Between the wheels of a robot's rubber track, a rocker with rollers presses the track onto the sand. This part joins the rocker to its sprung strut. Heights are from the rocker's pivot.

- Rocker: 20 thick, up to 10.5 high above the pivot, swinging 4 degrees either way.
- Pivot: a shoulder screw 8 across and 40 long under the head, with one 1.6 washer.
- Strut: a 12 mm square steel bar that ends 18 up, with a 4 mm cross pin 28 up.
- A coil spring, 28 outside and 20 inside, stands round the bar on a seat 40 up.
- Load: 660 N upward from the rocker, of which the spring takes up to 430.
- Runs in dry sand and salt, and must not hold sand around the rocker.
- Ten a year.

The part has a slot from below, a square blind socket from above and two crossing holes. Milling a blind square socket is awkward, and ten a year don't pay for a mould, so I print it in PA12 powder. The nylon doesn't corrode.

The body is 38 mm square: with the washer it fills 39.6 of the screw's 40, so the screw can't pinch it. The slot is 20.6 wide and leaves two cheeks of 8.7. On these the pivot presses with 660 / (2 x 8.7 x 8) = 4.7 MPa, a small part of the nylon's strength of about 45.

The slot is open below and at both ends, so sand falls out. It stops 14 above the pivot, and 4 mm of nylon separate it from the bar's socket. The socket is 12.2 square and 22 deep, with a 4 mm hole for the pin. The flat top around it seats the spring.

CAD program (FreeCAD, mm):

```python
"""Fork. The rocker's pivot runs along y at z = 80, so heights here are 80 more than those from the pivot."""

import FreeCAD as App
import Part
from FreeCAD import Vector

ROCKER_Z = 80
FORK_TOP = 120
STRUT_W = 38
ROCKER_T = 20
BAR = 12
BAR_FOOT = 98
BAR_PINS = (108, 166)
PIN_D = 4


def block(xs, ys, zs):
    size = [abs(b - a) for a, b in (xs, ys, zs)]
    return Part.makeBox(*size, Vector(min(xs), min(ys), min(zs)))


half, foot = STRUT_W / 2, ROCKER_Z - 11
fork = block((-half, half), (-half, half), (foot, FORK_TOP))
for z, radius in ((foot, 8), (FORK_TOP, 2)):
    # The two edges along y at this height
    edges = [e for e in fork.Edges
             if abs(e.CenterOfMass.y) < 0.01 and abs(e.CenterOfMass.z - z) < 0.01]
    fork = fork.makeFillet(radius, edges)

fork = fork.cut(block((-half, half), (-ROCKER_T / 2 - 0.3, ROCKER_T / 2 + 0.3), (foot, ROCKER_Z + 14)))
fork = fork.cut(block((-BAR / 2 - 0.1, BAR / 2 + 0.1), (-BAR / 2 - 0.1, BAR / 2 + 0.1), (BAR_FOOT, FORK_TOP)))
fork = fork.cut(Part.makeCylinder(PIN_D / 2, STRUT_W + 2, Vector(-half - 1, 0, BAR_PINS[0]), Vector(1, 0, 0)))
fork = fork.cut(Part.makeCylinder(8.1 / 2, STRUT_W + 2, Vector(0, -half - 1, ROCKER_Z), Vector(0, 1, 0)))

result = fork.removeSplitter()
Part.show(result)
```
